A sealed transformer shows its oil level by a float that lifts a coloured flag behind a sight glass. Design the rod that joins the two.

- It slides upright in a brass guide with a bore of 5.2 mm, 62 mm long.
- Travel is 50 mm. It ends below when the flag's underside meets the guide, and above when a nut on top of the float does.
- That nut is M5, 4.7 mm high, and locks the float.
- Float: 50 mm across, 36 mm high, 16 g, with an M5 thread 12 mm deep in its top.
- Flag: 8 g, with an M5 thread 12 mm deep in its underside.
- The float should keep plenty of lift in hand against sticking.
- Mineral oil up to 85 °C. 500 a year.

The length follows from the stops. Between float and flag there must be 62 mm of guide, 50 mm of travel and 4.7 mm of nut: 116.7 mm. With 10 mm screwed into each end piece, that makes 136.7 mm, and neither end touches the bottom of its 12 mm thread.

The weight decides the material. The whole float can displace about 70 cm³ of oil, which lifts some 61 g. With an aluminium rod of 7 g, the moving parts weigh about 32 g, so nearly half the lift is in hand. A steel rod would weigh 21 g and halve that reserve.

A diameter of 5 mm leaves 0.2 mm of play in the guide and takes M5 at both ends without a step. The rod can therefore be passed through the guide before the flag goes on. It is drawn 6061-T6 bar, faced, chamfered by 0.6 mm and threaded.

The model, in FreeCAD:

```python
"""Float rod. M5 at both ends, into the float and the flag."""

import FreeCAD as App
import Part
from FreeCAD import Vector

NUT_H = {5: 4.7, 6: 5.2, 8: 6.8, 10: 8.4, 12: 10.8, 16: 14.8}
COVER_T = 6
SIGHT_Z = 55
FLOAT_RISE = 20
FLOAT_ROD_D = 5
FLOAT_THREAD_L = 10
FLAG_H = 30
GUIDE_HEAD = 46
FLAG_Z = SIGHT_Z - FLAG_H / 2
FLOAT_TOP = -COVER_T - GUIDE_HEAD - FLOAT_RISE - NUT_H[FLOAT_ROD_D]

rod = Part.makeCylinder(
    FLOAT_ROD_D / 2,
    FLAG_Z - FLOAT_TOP + 2 * FLOAT_THREAD_L,
    Vector(0, 0, FLOAT_TOP - FLOAT_THREAD_L),
)
rod = rod.makeChamfer(0.6, [e for e in rod.Edges if isinstance(e.Curve, Part.Circle)])

result = rod
Part.show(result)
```
